The middle of a small quadcopter's body: it roofs the battery, carries the main board and holds the upper ends of four arm pivots. Frame in mm: x aft from the front pivots, y right, z up from the belly.

- Lower shell: joint at z 30 to x 18, falling to z 20.2 from x 40; 49 wide at x 46.
- Top cover: joint at z 42, about 54.5 wide at x 46; lip 1.2 deep, 1.35 inside the outline.
- Pivots: x 0 and 60.5, y ±36.6. Lower posts, 5.5 diameter with 3.36 sockets, end at z 28.8 and 14.7. Arm tops: z 36.0 and 20.0.
- Battery, from the tail: 30.6 wide, x 4.3 to 84.2, z 17.0 to 31.6. Its plug's ears: x 0.5, y 13 and -2, z 27. Its cap, 38 wide and up to z 36.6, runs from x 82.7 to 91.5.
- Board: underside z 40.7, screws at x 9 and 72.5, y ±14.6.
- Camera trunnions: 4.4 square, x -32, z 18.5, y ±15.5 to 17.6. The camera, 28.5 wide, swings up to z 31.5.
- Front arms' detent leaves: x ±8.95, y ±27.7 to 28.6, up to z 34.0.
- Top cover's screws, 1.4 diameter, from below: x -42, y ±19.7, and x 87, y ±13.5; the heads of the rear two bear on this part.
- Front arm stops: 290 N, shared with the lower shell.
- 60,000 yearly.

The shell has to close on parts above and below, so I make it one deck with hollows on both faces. It is moulded in ABS with 1.2 mm walls: the core forms all under the deck, the cavity all over it. The tail grows from 49 to 54.5 wide toward the cover, and this flare needs a slide on each side.

The battery runs between side rails 15.45 from the middle, 0.19 clear after draft, and under roof rails at z 31.7, 0.1 clear. The sides flare to 17 at the mouth, so the pack finds its way in.

Each pivot's upper half ends in a 3.4 mm spigot, 0.04 tight in its socket. That lines up the halves and holds the shells shut until a screw from below is driven. Four ribs round each post give the arm a face to bear on. Buttresses back the front arms' open stops. Bosses rise to z 40.7 for the board, and tongues reach down to clamp the trunnions.

Left solid, three places would be far over 1.2 mm: the shoulder ahead of each front pivot, up to 3.5 thick, each buttress with the wall it backs, up to 4.0, and the root of each pivot's upper half, solid above the screw's hole, 6.8 across and 3.8 deep in front, 2.5 at the rear. All would sink and show outside, so each is hollowed:

- Shoulders: between two walls of 1.2 a core from below would have 1.1 at the pivot and no room further forward. So the wall above the deck stands 2.0 further in there, up to z 40.6 under the cover's lip, and the shoulder is cored from below behind it. The board stays clear.
- Buttresses: cored from below, which leaves walls of 1.0 to 1.4. They end just past the stop's face, so that no block is left over the arm's slot.
- Roots: in front, a round recess from above, 4.4 across, down to 1.2 over the screw's hole. The rear ones lie under the slides, so there the hole runs on to 1.2 below the outside; the 2.7 left round it may still mark, and the first mouldings must be looked at for that.

The walls round the detent leaves stay up to 2.7 thick, and the rim over each shoulder's core up to 2.0. The first mouldings must be looked at for marks there too.

Of the stops' 290 N this shell takes at most half, 145 N. The arm's top edges are chamfered, so its side meets this shell over only 4 mm, from z 30 to 34. Over that height the two walls behind the stop, 1.0 and 1.2 thick, carry the force at 16.5 MPa, against some 40 at which ABS yields. This leaves out bending, so the 290 N must still be checked on the whole lug.

The model, in CadQuery:

```python
"""Middle shell."""

import math
import cadquery as cq

WALL = 1.2
DRAFT = 0.7
NOSE, CHIN, TAIL = -47.5, -9.2, 82.6
SEAM_FRONT, SEAM_REAR, SEAM_STEP = 30.0, 20.2, (18.0, 40.0)
TOP_SEAM = 42.0  # the top cover parts at the shoulder's crease
NOSE_PLAN = [(NOSE, 22.0, 6.5), (-27.0, 26.0, 60.0)]  # x, half width, corner radius
SIDE_PLAN = [(CHIN, 25.9), (18.0, 25.3), (40.0, 24.7), (76.0, 23.1), (78.0, 21.0), (78.2, 19.5), (TAIL, 19.2)]
HOOD_PLAN = [(20.0, 23.5), (46.0, 27.3, 15.0), (68.0, 26.9, 80.0), (82.0, 24.4, 20.0), (91.6, 19.2, 4.0), (95.0, 6.0, 40.0)]
HOOD_FOOT = [(20.0, 22.0), (46.0, 22.0, 15.0), (68.0, 20.4, 80.0), (82.0, 18.8, 20.0), (90.0, 15.5, 4.0), (92.5, 5.0, 35.0)]
HOOD_Z = (28.0, 40.4)  # the flare under the hood
EAVES, CEILING = 37.0, 38.4  # the hood's lower edge and its ceiling, over the battery
FLANK_FIELD = (30.0, 78.2, 36.0, 7.5)  # the flank runs up into the flare under a ledge: front, rear, top, corner
FRAME = (80.6, 38.6, 3.0, 0.3)  # rebate round the battery mouth: front, top, corner, depth
DECK = 32.0  # underside of the middle shell's deck, which roofs the camera
TUNNEL_X, TUNNEL = 4.0, 17.0  # front of the battery bay, and half width of its mouth
BAY_X, BAY, BAY_R = -13.5, 15.9, 4.0  # camera bay: rear wall, half width, corner
NOSE_SCREW, TAIL_SCREW = (-42.0, 19.7), (87.0, 13.5)
WEDGE = (-27.0, 28.0)  # where the shoulder ahead of a front lug begins, and its half width at the lug
SHOULDER_CORE = (-22.5, -9.2, 23.7, 39.4)  # the hollow in that shoulder: front, rear, inner face, top beside the cover's lip
FEET = -4.0
NOTCH_X = 76.0
HINGE_Y, REAR_X, FOLD = 36.6, 60.5, 130.0
LUG_TIP, LUG_HALF, LUG_TAPER = 44.4, 5.9, 0.265
FRONT_LUG = [(22.0, 20.4), (46.0, 20.4), (46.0, 39.2), (22.0, 42.2)]  # y, z
REAR_LUG = [(12.0, 4.2), (20.4, FEET), (24.0, FEET), (25.0, 1.5, 1.5), (46.0, 6.0), (46.0, 22.6), (29.5, 23.4), (22.0, 26.4), (12.0, 26.4)]
POST = 5.5
POST_HIGH = 5.0
COLLAR = 8.6
SLOT_PLAY = 0.2
POST_SPIGOT, PUSH_FIT = (3.4, 1.0), 0.04  # diameter and length of the spigot that joins the halves of a post
THRUST_RIB = 6.0
ROOT_RECESS = 4.4  # diameter of the recess over each front post, which keeps its root from sinking
LEAF_Y, LEAF_T, LEAF_HALF, LEAF_SPAN, LEAF_Z = 8.0, 0.9, 8.95, 7.9, (5.2, 10.2)  # detent leaf, from the hinge's axis
BUTTRESS = (5.9, -7.4, -1.0, -3.0)  # behind each open stop: its inner face from the hinge along x, its two ends along y, and where its inner face ends, just past the stop
BUTTRESS_CORE = [(6.9, -6.4), (6.9, -3.65), (7.5, -2.95), (8.42, -6.4)]  # corners of its hollow, from the hinge along x and y
FRONT_ARM = dict(length=92.0, open=50.0, z=23.8, deep=12.2, floor=5.0, slant=0.0, draft=1.0)
REAR_ARM = dict(length=89.0, open=49.0, z=9.7, deep=10.3, floor=14.1, slant=18.0, draft=DRAFT)
BEAM = 6.5
TILT_AT = (-32.0, 0.0, 18.5)
TRUNNION_KEY = 4.4
PACK_Z = (17.0, 31.6)
POWER_Y = 5.5
ROOF_RIBS = (46.0, 57.0, 67.0, 77.0)
ROOF_RAIL = (4.0, TUNNEL_X - 0.5, 71.0, 81.0)
SIDE_RAIL = (15.45, 69.0, 77.0, 27.5)
RAIL_T = 1.1
RAIL_PLAY = 0.1
PLUG_X, PLUG_EARS, PLUG_TOP = 0.5, 7.5, 27.0
MAIN_AT = (35.0, 0.0, 40.7)
MAIN_SCREWS = [(x, y) for x in (9.0, 72.5) for y in (-14.6, 14.6)]
S14 = dict(d=1.4, pilot=1.1, clear=1.6, head=2.9, boss=3.1)
S17 = dict(d=1.7, pilot=1.35, clear=1.9, head=3.4, boss=3.8)


def tan(degrees):
    return math.tan(math.radians(degrees))


def polar(r, degrees):
    return r * math.cos(math.radians(degrees)), r * math.sin(math.radians(degrees))


def outline(corners, inset=0.0, plane="XY", offset=0.0):
    """A closed outline through corners (u, v) or (u, v, radius), moved in by inset."""
    points = [cq.Vector(c[0], c[1]) for c in corners]
    turn = math.copysign(1, sum(a.cross(b).z for a, b in zip(points, points[1:] + points[:1])))
    ends = []
    for k, corner in enumerate(corners):
        a, b = (points[k] - points[k - 1]).normalized(), (points[(k + 1) % len(points)] - points[k]).normalized()
        tip = points[k] + cq.Vector(-a.y - b.y, a.x + b.x) * (turn * inset / (1 + a.dot(b)))
        if len(corner) < 3:
            ends.append((tip, None, tip))
            continue
        bend = math.atan2(a.cross(b).z, a.dot(b))
        r = max(corner[2] - inset * turn * math.copysign(1, bend), 0.25)
        reach = r * math.tan(abs(bend) / 2)
        ends.append((tip - a * reach, tip + (b - a).normalized() * (math.hypot(r, reach) - r), tip + b * reach))
    path = cq.Workplane(plane).workplane(offset=offset).moveTo(ends[0][0].x, ends[0][0].y)
    for (start, middle, end), following in zip(ends, ends[1:] + ends[:1]):
        if middle is not None:
            path = path.threePointArc((middle.x, middle.y), (end.x, end.y))
        path = path.lineTo(following[0].x, following[0].y)
    return path.close()


def plan(half):
    """The right half of a plan, with its mirror image."""
    return [*half, *((x, -y, *r) for x, y, *r in reversed(half))]


def section(half):
    """The right half of a cross-section, with its mirror image."""
    return [*half, *((-y, z, *r) for y, z, *r in reversed(half))]


def rect(u0, u1, v0, v1, r=None):
    return [(u, v, r) if r else (u, v) for u, v in ((u0, v0), (u1, v0), (u1, v1), (u0, v1))]


def group(*bodies):
    """Several bodies on one stack, to be joined or cut together."""
    return cq.Workplane().newObject([solid for body in bodies for solid in body.val().Solids()])


def lofted(outlines):
    return cq.Workplane(obj=cq.Solid.makeLoft([o.val() for o in outlines], True)).clean()


def drafted(corners, start, end, inset=0.0, draft=DRAFT):
    """An upright prism that has its outline at start and narrows toward end."""
    return lofted([outline(corners, inset, offset=start), outline(corners, inset + abs(end - start) * tan(draft), offset=end)])


def prism(corners, start, end, inset=0.0, plane="XY"):
    return outline(corners, inset, plane, start).extrude(end - start)


def profile(corners, y0=-80.0, y1=80.0):
    """A side view (x, z), drawn out from y0 to y1."""
    return prism(corners, -y1, -y0, plane="XZ")


def pin(u, v, start, end, d, draft=DRAFT):
    """A boss or core pin that is d across at its tip, which is end, and grows toward start."""
    foot, way = cq.Vector(u, v, start), cq.Vector(0, 0, math.copysign(1, end - start))
    high = abs(end - start)
    if draft:
        return cq.Workplane(obj=cq.Solid.makeCone(d / 2 + high * tan(draft), d / 2, high, foot, way))
    return cq.Workplane(obj=cq.Solid.makeCylinder(d / 2, high, foot, way))


def turned(half, x=0.0, y=0.0):
    """A profile (radius, z), turned about an upright axis."""
    return outline(half, plane="XZ").revolve(360, (0, 0, 0), (0, 1, 0)).translate((x, y, 0))


def pair(*shapes):
    """Each shape of the right side, and its twin on the left."""
    return [twin for shape in shapes for twin in (shape, shape.mirror("XZ"))]


def along(rows, x):
    """The second column of rows at x, on straight lines between them."""
    a, b = next(((a, b) for a, b in zip(rows, rows[1:]) if x <= b[0]), rows[-2:])
    return a[1] + (b[1] - a[1]) * (max(min(x, b[0]), a[0]) - a[0]) / (b[0] - a[0])


SEAM = [(-70.0, SEAM_FRONT), (SEAM_STEP[0], SEAM_FRONT), (SEAM_STEP[1], SEAM_REAR), (120.0, SEAM_REAR)]
HINGES = [(0.0, FRONT_ARM, FRONT_LUG, -1), (REAR_X, REAR_ARM, REAR_LUG, 1)]  # x, arm, lug, the way along x that the arm opens


def under_seam():
    return profile([*SEAM, (120, -30), (-70, -30)])


def body_plan(z):
    """The middle shell's outline at a height: it narrows from the seam upward."""
    lean = lambda x: (z - along(SEAM, x)) * tan(DRAFT)
    return plan([(x + lean(x) * ((x == NOSE) - (x > 77)), half - lean(x), *r) for x, half, *r in NOSE_PLAN + SIDE_PLAN])


def waist(z0, z1, inset=0.0):
    return lofted([outline(body_plan(z), inset, offset=z) for z in (z0, z1)])


def hood(inset=0.0, top=TOP_SEAM):
    """The flared tail of the middle shell."""
    levels = ((HOOD_FOOT, HOOD_Z[0], inset * 1.1), (HOOD_PLAN, HOOD_Z[1], inset * 1.1), (HOOD_PLAN, top, inset))
    return lofted([outline(plan(corners), i, offset=z) for corners, z, i in levels])


def lug_half(y):
    return LUG_HALF + (LUG_TIP - y) * LUG_TAPER


def lug(hinge, start, end):
    """A right-hand hinge lug, narrowing from the seam at start toward end."""
    x, arm, side_view, way = hinge
    corners = [(x + lug_half(12), 12), (x + LUG_HALF, LUG_TIP, 2.0), (x - LUG_HALF, LUG_TIP, 2.0)]
    if arm is FRONT_ARM:
        corners += [(x - lug_half(WEDGE[1]), WEDGE[1]), (WEDGE[0] - 4, 24.8), (WEDGE[0] - 4, 12)]
    else:
        corners += [(x - lug_half(12), 12)]
    return drafted(corners, start, end).intersect(prism(side_view, x - 40, x + 40, plane="YZ"))


def lug_room(hinge, start, end, wall=WALL, inner=13.0):
    """The hollow of a lug, with the two ribs on which the detent leaf bears."""
    x, arm, side_view, way = hinge
    ribs, waist_y = HINGE_Y - LEAF_Y - LEAF_T - 1.3, LUG_TIP - (LEAF_SPAN + WALL - LUG_HALF) / LUG_TAPER
    half = [(lug_half(inner) - WALL, inner), (lug_half(ribs) - WALL, ribs), (LEAF_SPAN, ribs + 0.05), (LEAF_SPAN, waist_y), (LUG_HALF - 0.85, LUG_TIP - WALL, 1.0)]
    reach = [(min(y, 22) - 10 if y < 23 and arm is FRONT_ARM else y, z, *r) for y, z, *r in side_view]
    room = drafted([(x + u, y, *r) for u, y, *r in section(half)], start, end, wall - WALL, 0.55)
    return room.intersect(prism(reach, x - 40, x + 40, wall, "YZ"))


def arm_slot(hinge, start, end):
    """What the arm sweeps: its two ends are the stops."""
    x, arm, side_view, way = hinge
    flank = lambda heading, side, reach: (cq.Vector(polar(BEAM + 0.03, heading + 90 * side)) + cq.Vector(polar(reach, heading))).toTuple()[:2]
    opened, shut = arm["open"], arm["open"] + FOLD
    corners = [flank(opened, -1, 0), flank(opened, -1, 16), (14, 16), (-16, 16), flank(shut, 1, 16), flank(shut, 1, 0)]
    return drafted([(x + way * u, HINGE_Y + v) for u, v in corners], start, end, draft=-0.55)


def leaf_slot(hinge, start, end):
    x = hinge[0]
    return drafted(rect(x - LEAF_HALF - 0.05, x + LEAF_HALF + 0.05, HINGE_Y - LEAF_Y - LEAF_T, HINGE_Y - LEAF_Y + 0.15), start, end, draft=-0.55)


def camera_bay(top, inset=0.0, draft=DRAFT):
    return drafted(plan([(-60, BAY), (BAY_X, BAY, BAY_R)]), -2, top, inset, draft)


def cross_rib(x, corners, root, tip, thick=WALL):
    """A thin rib across the body with the outline (y, z), thickening from the height tip to the height root."""
    thin, half = thick / 2, thick / 2 + abs(tip - root) * tan(0.55)
    return prism(corners, x - 2, x + 2, plane="YZ").intersect(profile([(x - half, root), (x + half, root), (x + thin, tip), (x - thin, tip)]))


def long_rib(y, corners, root, tip, thick=RAIL_T):
    """A thin rib along the body with the outline (x, z), thickening from the height tip to the height root."""
    thin, half = thick / 2, thick / 2 + abs(tip - root) * tan(0.55)
    return profile(corners, y - 2, y + 2).intersect(prism([(y - half, root), (y + half, root), (y + thin, tip), (y - thin, tip)], -60, 100, plane="YZ"))


def buttress(hinge, root):
    """It backs the wall that stops the open arm, from the seam to root in the lug's floor or roof"""
    x, arm, side_view, way = hinge
    inner, rear, front, bevel = BUTTRESS
    outer = lambda v: lug_half(HINGE_Y + v) - 0.7
    corners = [(x + way * u, HINGE_Y + v) for u, v in ((inner, rear), (inner, bevel), (outer(front), front), (outer(rear), rear))]
    return drafted(corners, along(SEAM, x), root, draft=-0.55).intersect(prism(side_view, x - 20, x + 20, WALL / 2, "YZ"))


def buttress_core():
    """The hollow of a front buttress, open downward."""
    x, arm, side_view, way = HINGES[0]
    corners = [(x + way * u, HINGE_Y + v) for u, v in BUTTRESS_CORE]
    return drafted(corners, SEAM_FRONT - 2, TOP_SEAM, draft=0.55).intersect(prism(side_view, x - 20, x + 20, WALL, "YZ"))


def shoulder_core(wall=0.0):
    """The hollow of the shoulder ahead of a front lug, open downward; with a wall, its outside above the deck."""
    front, rear, inner, top = SHOULDER_CORE
    if wall:
        return drafted(rect(front - wall, rear + wall, inner - wall, 28), DECK, top + wall, draft=0.55)
    edge = [(WEDGE[0] - 4, 24.8), (-lug_half(WEDGE[1]), WEDGE[1])]
    corners = [(front, inner), (rear, inner), *((x, along(edge, x) - 1.01 * WALL) for x in (rear, front))]
    roof = [(20, 20), (30, 20), (30, top + 1.0), (26, top + 1.0), (24.8, top), (20, top)]
    return drafted(corners, SEAM_FRONT - 2, TOP_SEAM, draft=0.55).intersect(prism(roof, -40, 0, plane="YZ"))


def bay_side():
    """Half width of the battery bay along x: the side rails, which flare toward the mouth."""
    half, flare, mouth, low = SIDE_RAIL
    return [(TUNNEL_X, half), (flare, half), (mouth, TUNNEL), (TAIL + 2, TUNNEL)]


def tunnel(wall=0.0):
    """The battery bay under the middle shell's roof, and the porch over the battery's cap; with a wall, their outside."""
    cap = [(TAIL - 1, TUNNEL - 2), (TAIL + 0.3, TUNNEL - 2), (TAIL + 0.3, 20.6), (89.8, 16.8, 3.0), (92.9, 5.5, 35.0)]
    return drafted(plan(bay_side()), SEAM_REAR - 1, CEILING + wall, -wall - 0.1).union(drafted(plan(cap), EAVES - 1, CEILING + wall, -wall))


def porch(wall=0.0):
    """What is open behind the middle shell's tail, under the hood."""
    return drafted([(TAIL - 0.7, -32), (TAIL - 0.1, -15), (TAIL - 0.1, 15), (TAIL - 0.7, 32), (110, 32), (110, -32)], 15, EAVES + wall, -wall)


def flanks():
    """Waist and hood. Over the rear lugs the flank runs up into the flare, and its step curves forward into a ledge."""
    front, rear, top, corner = FLANK_FIELD
    body, field = waist(SEAM_REAR - 1, TOP_SEAM), profile([(front, HOOD_Z[0] - 2), (rear, HOOD_Z[0] - 2), (rear, top, corner), (front, top)])
    bend = profile(rect(rear - corner + 1, rear + 0.1, top - corner + 1, top + 1)).cut(field).cut(waist(SEAM_REAR - 1, TOP_SEAM, 3.0))
    return [body.cut(bend), hood().cut(field)]


def mouth_frame():
    front, top, corner, deep = FRAME
    frame = profile([(front, SEAM_REAR - 0.5), (100, SEAM_REAR - 0.5), (100, top), (front, top, corner)], -32, 32)
    return frame.cut(waist(SEAM_REAR - 1, TOP_SEAM, deep)).cut(hood(deep))


def middle_under(wall=WALL):
    """The middle shell's hollows that open downward."""
    leaf_room = drafted(rect(-15, 15, HINGE_Y - LEAF_Y - LEAF_T - 1.0 + wall - WALL, 50), SEAM_FRONT - 2, 44)
    rooms = pair(
        lug_room(HINGES[1], SEAM_REAR - 2, 30, wall, 20.0),
        lug_room(HINGES[0], SEAM_FRONT - 2, DECK + WALL - wall, wall, 20.0),
        lug_room(HINGES[0], SEAM_FRONT - 2, 44, wall, 20.0).intersect(leaf_room),
    )
    return (
        waist(SEAM_REAR - 2, DECK + WALL - wall, wall)
        .intersect(drafted(rect(NOSE_SCREW[0] + 2.2, NOTCH_X, -40, 40), SEAM_REAR - 3, 40))
        .cut(camera_bay(40, -wall))
        .union(group(*rooms))
        .union(tunnel(WALL - wall))
    )


def middle_over(wall=WALL):
    """The middle shell's hollow that opens upward."""
    top, ledge = TOP_SEAM + 1, FLANK_FIELD[2] + wall
    tail = profile([(0, ledge), (NOTCH_X - 3, ledge), (NOTCH_X - 1.6, DECK + wall), (110, DECK + wall), (110, top), (0, top)])
    return (
        drafted([c for c in body_plan(TOP_SEAM) if c[0] < 77], top, DECK + wall, wall, 0.55)
        .union(hood(wall, top).intersect(tail))
        .cut(group(tunnel(wall), drafted(rect(TAIL - 1.2 - wall, 110, -40, 40), DECK, CEILING + wall), *pair(shoulder_core(wall))))
    )


def middle_openings():
    """What is cut from the middle shell from below: the camera bay, the arm slots, the detent slots, and the hollows of shoulders and buttresses."""
    arm = FRONT_ARM
    arch = prism(section([(BAY + 1, 20), (BAY - 0.36, SEAM_FRONT - 1), (BAY - 0.4, DECK, 1.9)]), -60, 0, plane="YZ")
    return [
        camera_bay(DECK + 1).intersect(arch),
        *pair(
            arm_slot(HINGES[0], arm["z"] + arm["deep"] + SLOT_PLAY, SEAM_FRONT - 2),
            leaf_slot(HINGES[0], arm["z"] + LEAF_Z[1] + 0.3, SEAM_FRONT - 2),
            shoulder_core(),
            buttress_core(),
        ),
    ]


def deck_windows():
    """Ways for the wires, and windows under the main board."""
    ways = [prism(rect(-5, 13, 17.2, 23.6, 1.0), DECK - 1, DECK + 2), prism(rect(50, 66, 17.2, 22.2, 1.0), DECK - 1, DECK + 2)]
    rail = ROOF_RAIL[0]
    lanes = [(-12.4, -rail - 1.4), (1.4 - rail, rail - 1.4), (rail + 1.4, 12.4)]
    windows = [prism(rect(x, x + 13, *lane, 2.0), CEILING - 1, CEILING + 2) for x in (16, 31.5) for lane in lanes]
    return [*pair(*ways), *windows, prism(rect(-11.4, -3.2, -13, 11, 1.0), DECK - 1, DECK + 2)]


def upper_post(hinge):
    """The upper half of an arm's journal, with its spigot and the pilot hole of the hinge screw. The arm bears on its collar and four ribs."""
    x, arm, side_view, way = hinge
    low, high, roof = arm["z"] + POST_HIGH, arm["z"] + arm["deep"], along(side_view[3:1:-1] if arm is FRONT_ARM else side_view[6:4:-1], HINGE_Y) - 0.6
    pilot, spigot, tip = S17["pilot"] / 2, POST_SPIGOT[0] / 2, low - POST_SPIGOT[1]
    end = high + 0.6 if arm is FRONT_ARM else roof - 0.5  # the hole ends under the recess in front, and at the lug's roof at the rear
    rib = drafted(rect(POST / 2, THRUST_RIB, -0.5, 0.5), high, roof + 1, draft=-0.55)
    ribs = [rib.rotate((0, 0, 0), (0, 0, 1), angle).translate((x, HINGE_Y, 0)) for angle in range(45, 360, 90)]
    journal = turned([(0, end), (pilot, end), (pilot, tip), (spigot - 0.3, tip), (spigot, tip + 0.3), (spigot, low), (POST / 2 - 0.4, low), (POST / 2 - 0.08, low + 0.4),
                      (POST / 2, high), (COLLAR / 2 - 0.9, high), (COLLAR / 2 - 0.8, roof), (0, roof)], x, HINGE_Y)
    return group(*ribs).combine().intersect(prism(side_view, x - 10, x + 10, WALL / 2, "YZ")).union(journal)


def roof_rail():
    y, front, ramp, end = ROOF_RAIL
    low, root = PACK_Z[1] + RAIL_PLAY, CEILING + 0.5
    return long_rib(y, [(front, root), (front + 1.0, low), (ramp, low), (end, root)], root, low, 1.0)


def side_rails():
    """The bay's walls, carried on under the deck."""
    half, flare, mouth, low = SIDE_RAIL
    return drafted(plan([(x, y + WALL) for x, y in ((TUNNEL_X + 2, half), (flare, half), (mouth, TUNNEL))]), DECK + 0.5, low).cut(tunnel())


def roof_rib(x):
    """A gusset between the bay's wall and its ceiling, clear of the battery."""
    wall = along(bay_side(), x)
    return cross_rib(x, [(wall + 0.4, DECK + 0.4), (wall + 0.4, CEILING + 0.5), (wall - 3.6, CEILING + 0.5), (wall + 0.1, DECK + 0.4)], CEILING + 0.5, DECK)


key, (tilt_x, _, tilt_z) = TRUNNION_KEY / 2, TILT_AT
peg = [(TAIL - 3.7, TUNNEL - 0.9), (TAIL - 1.7, TUNNEL), (TAIL - 1.7, TUNNEL + 1.0), (TAIL - 3.7, TUNNEL + 1.0)]
ears = [(PLUG_X, POWER_Y + s * PLUG_EARS) for s in (1, -1)]

shell = (
    group(*flanks(), *pair(*(lug(h, along(SEAM, h[0]), TOP_SEAM - 0.2) for h in HINGES)))
    .combine()
    .cut(group(under_seam(), porch(), mouth_frame(), middle_under()))
    .union(group(*pair(buttress(HINGES[0], TOP_SEAM))))
    .cut(group(middle_over(), *middle_openings(), *deck_windows()))
    .union(side_rails())
)

# Journals, tongues that clamp the trunnions, pegs at the tail, rails and ribs over the battery, and bosses for the tail screws, main board and battery plug
shell = shell.union(group(
    *pair(
        *map(upper_post, HINGES),
        drafted(rect(tilt_x - key, tilt_x + key, BAY - 0.35, BAY + 1.15), DECK + 0.5, tilt_z + key - PUSH_FIT, draft=0.55),
        drafted(peg, CEILING + 0.5, SEAM_REAR - 2.5, draft=0.55),
        pin(*TAIL_SCREW, CEILING + 0.5, CEILING - 0.3, 4.4, 0),
        roof_rail(),
        *map(roof_rib, ROOF_RIBS),
    ),
    *(pin(x, y, CEILING - 2.8, MAIN_AT[2], S14["boss"] + 0.4, 0) for x, y in MAIN_SCREWS),
    *(pin(x, y, DECK + 0.5, PLUG_TOP, S14["boss"]) for x, y in ears),
))
shell = shell.cut(group(
    *(pin(x, y, MAIN_AT[2], CEILING - 1.4, S14["pilot"], 0) for x, y in MAIN_SCREWS),
    *(pin(x, y, PLUG_TOP, DECK - 0.5, S14["pilot"], 0) for x, y in ears),
    *pair(
        pin(*TAIL_SCREW, 30, 45, S14["clear"], 0),
        pin(*NOSE_SCREW, 25, 45, S14["clear"], 0),
        pin(HINGES[0][0], HINGE_Y, TOP_SEAM, FRONT_ARM["z"] + FRONT_ARM["deep"] + 0.6 + WALL, ROOT_RECESS),
    ),
))

result = shell
```
